- Joins a gear motor to a gripper's head and holds and cools the circuit board beside it.
- Datum: motor axis; Z 0 is the head's underside, Z up.
- Head above: M3 threads at X ±19, Y 0; slip holes for 2.5 mm dowels at (20.8, 4) and (-20.8, -4). A 13 mm ball bearing sits in it on the axis and must be kept from dropping out; its outer ring is 11.2 mm inside.
- Motor below: 22 mm across, 12 mm pilot 2 mm high, four M2 threads on a 17 mm circle at 45 degrees. Peak torque 0.46 N m.
- Board: back face at X -14.8, top edge at Z -8; M2 screws at Z -11.5, Y ±4; hot chip behind Z -21.5, with a 10 x 9 x 1 mm soft pad.
- Housing: a 48 x 17.4 mm opening with a 22.6 mm bore; 14 mm wide passage to the board below Z -5.
- 2,000 a year.

Flat plate and hanging tab form a T when seen along Y, the way the bar is extruded. I saw slices from an extruded 6061 T and mill them, with the pilot bore and dowel holes cut in one clamping so that the motor sits true to the head.

The plate is 4 mm thick: 2 mm for the pilot, and enough for countersunk M2 heads to lie flush. It is 46.6 x 13.2 mm with a round 22 mm middle, so it drops into the housing. The 12 mm bore leaves a ledge 0.5 mm wide under the bearing's outer ring, 0.3 mm at the four countersinks.

The tab is 12 mm wide, 1 mm clear of the passage on each side, and stands 0.4 mm off the motor. A shoulder at Z -8 squares the board by its upper edge. Below the screws the face steps back by 0.8 mm, so the 1 mm pad is squeezed by 0.2 mm and passes the chip's heat into the metal.

The part in FreeCAD (millimetres):

```python
"""Motor plate."""

import math
import FreeCAD as App
import Part
from FreeCAD import Vector

BODY_H = 90
EDGE_BREAK = 0.3
LEAD_IN = 0.2  # countersink at the mouth of threads and dowel holes
M2_CLEAR = 2.2
M3_CLEAR = 3.4
FLAT_SINK = {1.6: 3.6, 2: 4.4}  # ISO 15065 countersinks, in which ISO 7046 heads lie flush
DOWEL_PRESS = 2.48
GUIDE_X = 15.6
DRIVE_D = 22
PILOT_D = 12
DRIVE_PCD = 17
PLATE_L, PLATE_W, PLATE_T, PLATE_R = 46.6, 13.2, 4, 2
PLATE_D, PLATE_FLARE, PLATE_BLEND = DRIVE_D, 40, 4.5  # round middle, the angle at which it leaves the bar, and the blend between
PLATE_SCREW_X = 19
PLATE_DOWEL_X = 20.8
PLATE_DOWEL_Y = 4
TAB_IN, TAB_W, TAB_SEAT_L, TAB_L = 11.4, 12, 15, 28  # carries the controller and takes its heat
TAB_STEP = 1  # a shoulder that squares the controller by its upper edge
BOARD_L = 72
BOARD_T = 1.6
BOARD_Z = 10
BOARD_BACK = GUIDE_X - BOARD_T / 2
BOARD_HOLE_X, BOARD_HOLE_Y = 68.5, 4
PAD_GAP = 0.8
TAB_SEAT, TAB_PAD, TAB_STEP_L = BOARD_BACK, BOARD_BACK - PAD_GAP, BODY_H - BOARD_Z - BOARD_L


def grid(x, y):
    return [(sx * x, sy * y) for sx, sy in ((1, 1), (-1, 1), (-1, -1), (1, -1))]


def diagonal(x, y):
    return [(x, y), (-x, -y)]


DRIVE_SCREWS = grid(DRIVE_PCD / math.sqrt(8), DRIVE_PCD / math.sqrt(8))
PLATE_SCREWS = diagonal(PLATE_SCREW_X, 0)
PLATE_DOWELS = diagonal(PLATE_DOWEL_X, PLATE_DOWEL_Y)
BOARD_SCREWS = [(BOARD_HOLE_X, -BOARD_HOLE_Y), (BOARD_HOLE_X, BOARD_HOLE_Y)]


def through_hole(d, deep, mouth=None):
    """Countersunk at 90 degrees to the diameter of its mouth."""
    mouth = mouth or d + 2 * LEAD_IN
    sink = (mouth - d) / 2
    hole = Part.makeCylinder(d / 2, deep, Vector(0, 0, -deep))
    return hole.fuse(Part.makeCone(d / 2, mouth / 2, sink, Vector(0, 0, -sink)))


def plate_outline():
    x, y, flare = PLATE_L / 2, PLATE_W / 2, math.radians(PLATE_FLARE)
    apex = PLATE_D / 2 / math.cos(flare)
    blend = (apex - y) / math.tan(flare)
    half = [(x, y, PLATE_R), (blend, y, PLATE_BLEND), (0, apex, PLATE_D / 2), (-blend, y, PLATE_BLEND), (-x, y, PLATE_R)]
    return half + [(-a, -b, r) for a, b, r in half]


def outline(corners):
    """A face with each corner (x, y, radius) rounded."""
    points = [Vector(x, y, 0) for x, y, _ in corners]
    arcs = []
    for i, (_, _, r) in enumerate(corners):
        p = points[i]
        u = (points[i - 1] - p).normalize()
        v = (points[(i + 1) % len(points)] - p).normalize()
        half = u.getAngle(v) / 2
        reach = r / math.tan(half)
        middle = p + (u + v).normalize() * (r / math.sin(half) - r)
        arcs.append((p + u * reach, middle, p + v * reach))
    edges = []
    for i, (start, middle, end) in enumerate(arcs):
        edges.append(Part.Arc(start, middle, end).toShape())
        edges.append(Part.LineSegment(end, arcs[(i + 1) % len(arcs)][0]).toShape())
    return Part.Face(Part.Wire(edges))


plate = outline(plate_outline()).extrude(Vector(0, 0, -PLATE_T))

profile = [(-TAB_IN, -PLATE_T), (-TAB_SEAT - TAB_STEP, -PLATE_T), (-TAB_SEAT - TAB_STEP, -TAB_STEP_L), (-TAB_SEAT, -TAB_STEP_L), (-TAB_SEAT, -TAB_SEAT_L),
           (-TAB_PAD, -TAB_SEAT_L), (-TAB_PAD, -TAB_L), (-TAB_IN, -TAB_L)]
tab = Part.Face(Part.makePolygon([Vector(x, -TAB_W / 2, z) for x, z in profile + profile[:1]]))
plate = plate.fuse(tab.extrude(Vector(0, TAB_W, 0))).removeSplitter()

pilot = through_hole(PILOT_D, PLATE_T, PILOT_D + 2 * EDGE_BREAK)
holes = [pilot.rotated(Vector(0, 0, 0), Vector(1, 0, 0), 180).translated(Vector(0, 0, -PLATE_T))]
for x, y in DRIVE_SCREWS:
    holes.append(through_hole(M2_CLEAR, PLATE_T, FLAT_SINK[2]).translated(Vector(x, y, 0)))
for x, y in PLATE_SCREWS:
    holes.append(through_hole(M3_CLEAR, PLATE_T).translated(Vector(x, y, 0)))
for x, y in PLATE_DOWELS:
    holes.append(through_hole(DOWEL_PRESS, PLATE_T).translated(Vector(x, y, 0)))
for x, y in BOARD_SCREWS:
    hole = through_hole(2, TAB_SEAT - TAB_IN).rotated(Vector(0, 0, 0), Vector(0, 1, 0), -90)
    holes.append(hole.translated(Vector(-TAB_SEAT, y, BOARD_Z + x - BODY_H)))
for hole in holes:
    plate = plate.cut(hole)

result = plate.removeSplitter()
Part.show(result)
```
